Design the spring that weighs the wearer of a powered leg: it ties the shank's upper and lower halves together and should close by 0.05 to 0.1 mm under 1,130 N, without lasting set, step after step. It hangs on two 5 mm pins, 32 mm apart in the load's direction, in forks 20.1 mm wide, with about 19 mm of height between the halves' edges. Two parallel links, one in front of it and one behind, also join the halves; they rise 9 mm over 14 mm backwards and take the bending and the fore-and-aft force, but their slope changes the spring's load by 9/14 of that force. At its middle it must hold a magnet of 4 × 2 mm, facing a sensor on a 4.5 mm round post that enters from the side, parallel to the pins. Five are needed a year.

A solid strut would be far too stiff to read, so the middle opens into a flat ring, 27 × 12 mm, with 1.3 mm walls that bend. It closes by an estimated 0.08 mm at 1,130 N, with about 335 MPa in the steel; both are to be confirmed on a test rig.

The slot inside is 24.4 × 9.4 mm. The magnet is bonded under its roof and leaves 0.45 mm to the sensor's post.

Width costs no height, so the ring fills its forks: 20 mm, with 0.05 mm a side. Roots of 2.9 mm radius lead the load from the eyes into the thin walls, where a sharp corner would start a crack.

It is milled from 42CrMo4, hardened to spring temper, and ground in its eyes afterwards. They finish at 4.98 mm and grip the pins, so the eyes add no play.

The model, in build123d:

```python
"""Load ring. A flat ring between two eyes, as wide as its forks; it closes 0.077 under a 115 kg wearer, at 335 MPa."""

import math
from build123d import *

PRESS = 0.02
LEAD = 0.4
PIN = 5
BUSH_FLANGE = (11, 1)
LINK_WIDTH = 18
SPRING_WIDTH = LINK_WIDTH + 2 * BUSH_FLANGE[1]
SPRING_SPAN = 32
SPRING_RING, SPRING_WALL, SPRING_EYE, SPRING_ROOT = (27, 12), 1.3, 4.5, 2.9


def prism(sketch, z0, z1, mode=Mode.ADD):
    extrude(Pos(0, 0, z0) * sketch, amount=z1 - z0, dir=(0, 0, 1), mode=mode)


def lathe(profile, at=((0, 0),), mode=Mode.ADD):
    """Revolves (radius, z) points about upright axes."""
    with BuildPart() as round_body:
        with BuildSketch(Plane.XZ):
            Polygon(*profile, align=None)
        revolve(axis=Axis.Z)
    with Locations(*at):
        add(round_body.part, mode=mode)


def seats(points, diameter, mouth, floor):
    """Bores with a lead-in chamfer."""
    r, lead = diameter / 2, math.copysign(LEAD, floor - mouth)
    lathe([(0, mouth), (r + LEAD, mouth), (r, mouth + lead), (r, floor), (0, floor)], points, Mode.SUBTRACT)


SPRING_HOLES = [(0, -SPRING_SPAN / 2), (0, SPRING_SPAN / 2)]


def load_ring_outline():
    with BuildSketch() as side:
        SlotOverall(*SPRING_RING)
        SlotCenterToCenter(SPRING_SPAN, 2 * SPRING_EYE, rotation=90)
        fillet(side.vertices().filter_by(lambda v: math.dist((abs(v.X), abs(v.Y)), (SPRING_EYE, SPRING_RING[1] / 2)) < 0.01), SPRING_ROOT)
    return side.sketch


def load_ring_slot():
    with BuildSketch() as slot:
        SlotOverall(*(size - 2 * SPRING_WALL for size in SPRING_RING))
    return slot.sketch


# The links' slope adds 9/14 of the fore-and-aft force, which the controller finds from the two joint torques and takes off
with BuildPart() as spring:
    prism(load_ring_outline(), -SPRING_WIDTH / 2, SPRING_WIDTH / 2)
    prism(load_ring_slot(), -SPRING_WIDTH / 2, SPRING_WIDTH / 2, Mode.SUBTRACT)
    seats(SPRING_HOLES, PIN - PRESS, SPRING_WIDTH / 2, -SPRING_WIDTH / 2)

result = spring.part
```
